- Joins twelve coil ends of a three-phase motor, opposite coils in series and the phases in a star, and brings the phases to a socket outside the body.
- Datum: shaft axis, and the insulator's end face on which the part lies. Angles run from +x; the socket lies toward 270°.
- Twelve 1 mm pins stand on a 16.8 mm radius, every 30° from 15°, and rise 2.5 mm.
- Three lugs, 1.2 mm radially by 2.4 mm, stand at radius 25.5 at 105°, 225° and 315°.
- A hub 21.2 mm across turns inside; the housing's bore is 53 mm.
- The way out is a notch 9 mm wide, to radius 29.7. Beyond it, room is free to radius 40 and 6 mm to each side of the middle, where an earth screw's washer begins.
- Socket: three posts, 0.64 mm square, at 2.5 mm pitch, body 10 × 6.4, centred at radius 33.6.
- Brake screw heads begin 2.7 mm above the datum face.
- 0.8 A continuous, 2.5 A peak, 200 V class, up to 130 °C, at which the drive stops.
- 6,000 a year.

Twelve joints in a flat ring of space call for a circuit board, not loose wire. FR4 rated to 130 °C, 1.6 mm thick, leaves 1.1 mm under the screw heads.

A bare board would join nothing, so tracks 1 mm wide in 35 µm copper lie on both faces, within the 1.6 mm. The housing is only 0.5 mm from the rim and the tongue's sides; the tracks stay at least 1 mm inside every edge, which leaves 1.5 mm. The screw heads stand at 90°, 210° and 330°, from radius 19.8 outward, and tracks pass under them on the lower face only. Copper of different circuits is at least 1 mm apart, and solder mask covers all but the pads. The lower face lies on the insulator and the coil pins are soldered from above, so all pin and post holes are plated through, to the drawn diameters after plating.

Each coil ends on the two pins beside 0°, 60°, 120° and so on. The motor's ten poles put opposite coils in opposite phase, so their like ends are joined, 180° apart: 15° to 195°, 75° to 255° and 105° to 285°. The star joins 45°, 135° and 165°. The phases enter at 225°, 345° and 315°, from the posts in this order toward +x.

The ring is 52 mm outside and 25 mm inside, which clears the housing and the turning hub. Three open notches take the lugs with 0.1 mm on each side, so they centre the board. Their uneven angles allow one position only. The pin holes are 1.4 mm for 1 mm pins: the lugs guide, and the pins enter freely before soldering.

A tongue 8 mm wide passes the 9 mm notch. Outside the body it widens to 10.8 × 6.8 mm to carry the socket, with holes of 0.95 mm for its square posts. Inner corners have a 0.6 mm radius for the router.

The part in CadQuery (millimetres):

```python
"""Connection board. Joins opposite coils in series and the three phases in a star, and carries the phase socket on its tongue."""

import math
import cadquery as cq

SLOTS = 12
FIRST_TOOTH = 165
TERMINAL_R = 16.8
KEY_LUG_W = 2.4
KEY_LUG_T = 1.2
KEY_LUG_R = 25.5
KEY_LUG_PLAY = 0.2
KEY_LUG_ANGLES = (105, 225, 315)
BOARD_OD = 52
BOARD_ID = 25
BOARD_T = 1.6
TERMINAL_HOLE = 1.4
SOCKET_HOLE = 0.95
TONGUE_W, TONGUE_HEAD, PHASE_SOCKET_R = 8, (10.8, 6.8), 33.6  # the board reaches out of the body
PHASE_SOCKET = (3, 2.5, 10, 6.4, 7.6)  # XA family
COPPER_T, TRACK_W, TERMINAL_PAD, SOCKET_PAD = 0.035, 1, 2.4, 1.5  # all holes are plated through, and drawn as plated
INNER_LANE, OUTER_LANE, RIM_LANE = 14, 19.6, 22  # radii on which the tracks run round, inside and outside the pins
TRACK_LAP = 3  # degrees by which a track passes its last pin, to take the full width of the branch


def polar(radius, degrees):
    return radius * math.cos(math.radians(degrees)), radius * math.sin(math.radians(degrees))


def on_circle(diameter, angles):
    return [polar(diameter / 2, a) for a in angles]


TOOTH_ANGLES = range(FIRST_TOOTH, FIRST_TOOTH + 360, 360 // SLOTS)
TERMINAL_PLACES = on_circle(2 * TERMINAL_R, TOOTH_ANGLES)


def contacts(size):
    return [(k - (size[0] - 1) / 2) * size[1] for k in range(size[0])]


# Tracks: lane, angles from and to, pins, posts. Only lower ones pass under the screw heads, at 90, 210 and 330 degrees.
LEFT, MIDDLE, RIGHT = contacts(PHASE_SOCKET)
SOCKET_PLACES = [(x, -PHASE_SOCKET_R) for x in (LEFT, MIDDLE, RIGHT)]
UPPER_TRACKS = [
    (INNER_LANE, 195, 375, (195, 375), ()),  # coil to opposite coil
    (INNER_LANE, 45, 165, (45, 135, 165), ()),  # star
    (OUTER_LANE, 225, 263, (225,), (LEFT,)),
    (OUTER_LANE, 277, 315, (315,), (RIGHT,)),
]
LOWER_TRACKS = [
    (INNER_LANE, 75, 255, (75, 255), ()),  # coil to opposite coil
    (OUTER_LANE, 105, 285, (105, 285), ()),  # coil to opposite coil
    (RIM_LANE, 270, 345, (345,), (MIDDLE,)),
]


def copper(tracks, z):
    """The tracks and pads of one face."""
    plane = cq.Workplane("XY", origin=(0, 0, z))
    face = plane.pushPoints(TERMINAL_PLACES).circle(TERMINAL_PAD / 2).extrude(COPPER_T)
    for lane, start, end, pins, posts in tracks:
        outside, inside = lane + TRACK_W / 2, lane - TRACK_W / 2
        first, middle, last = start - TRACK_LAP, (start + end) / 2, end + TRACK_LAP
        face = face.union(
            cq.Workplane("XY", origin=(0, 0, z))
            .moveTo(*polar(outside, first))
            .threePointArc(polar(outside, middle), polar(outside, last))
            .lineTo(*polar(inside, last))
            .threePointArc(polar(inside, middle), polar(inside, first))
            .close()
            .extrude(COPPER_T)
        )
        for angle in pins:
            face = face.union(
                cq.Workplane("XY", origin=(0, 0, z))
                .transformed(rotate=(0, 0, angle))
                .moveTo((lane + TERMINAL_R) / 2, 0)
                .rect(abs(lane - TERMINAL_R), TRACK_W)
                .extrude(COPPER_T)
            )
        for x in posts:
            face = face.union(
                cq.Workplane("XY", origin=(0, 0, z))
                .moveTo(x, -(lane + PHASE_SOCKET_R) / 2)
                .rect(TRACK_W, PHASE_SOCKET_R - lane)
                .extrude(COPPER_T)
            )
    pads = cq.Workplane("XY", origin=(0, 0, z)).pushPoints(SOCKET_PLACES).circle(SOCKET_PAD / 2).extrude(COPPER_T)
    return face.union(pads)


laminate_t = BOARD_T - 2 * COPPER_T
laminate = cq.Workplane("XY", origin=(0, 0, COPPER_T))
board = (
    laminate.circle(BOARD_OD / 2)
    .extrude(laminate_t)
    .union(
        cq.Workplane("XY", origin=(0, 0, COPPER_T))
        .moveTo(0, -PHASE_SOCKET_R / 2)
        .rect(TONGUE_W, PHASE_SOCKET_R)
        .extrude(laminate_t)
    )
    .union(
        cq.Workplane("XY", origin=(0, 0, COPPER_T))
        .moveTo(0, -PHASE_SOCKET_R)
        .rect(*TONGUE_HEAD)
        .extrude(laminate_t)
    )
)
for angle in KEY_LUG_ANGLES:
    board = board.cut(
        cq.Workplane("XY")
        .transformed(rotate=(0, 0, angle))
        .moveTo(KEY_LUG_R, 0)
        .rect(KEY_LUG_T + 1.4, KEY_LUG_W + KEY_LUG_PLAY)
        .extrude(BOARD_T)
    )
board = (
    board.edges("|Z")
    .filter(lambda e: e.Center().y < -BOARD_OD / 2 + 1 or math.hypot(e.Center().x, e.Center().y) < KEY_LUG_R)
    .fillet(0.6)
)

# copper on both faces, drawn in one with the laminate
board = board.union(copper(LOWER_TRACKS, 0)).union(copper(UPPER_TRACKS, BOARD_T - COPPER_T))

result = (
    board.cut(cq.Workplane("XY").circle(BOARD_ID / 2).extrude(BOARD_T))
    .cut(cq.Workplane("XY").pushPoints(TERMINAL_PLACES).circle(TERMINAL_HOLE / 2).extrude(BOARD_T))
    .cut(cq.Workplane("XY").pushPoints(SOCKET_PLACES).circle(SOCKET_HOLE / 2).extrude(BOARD_T))
)
```
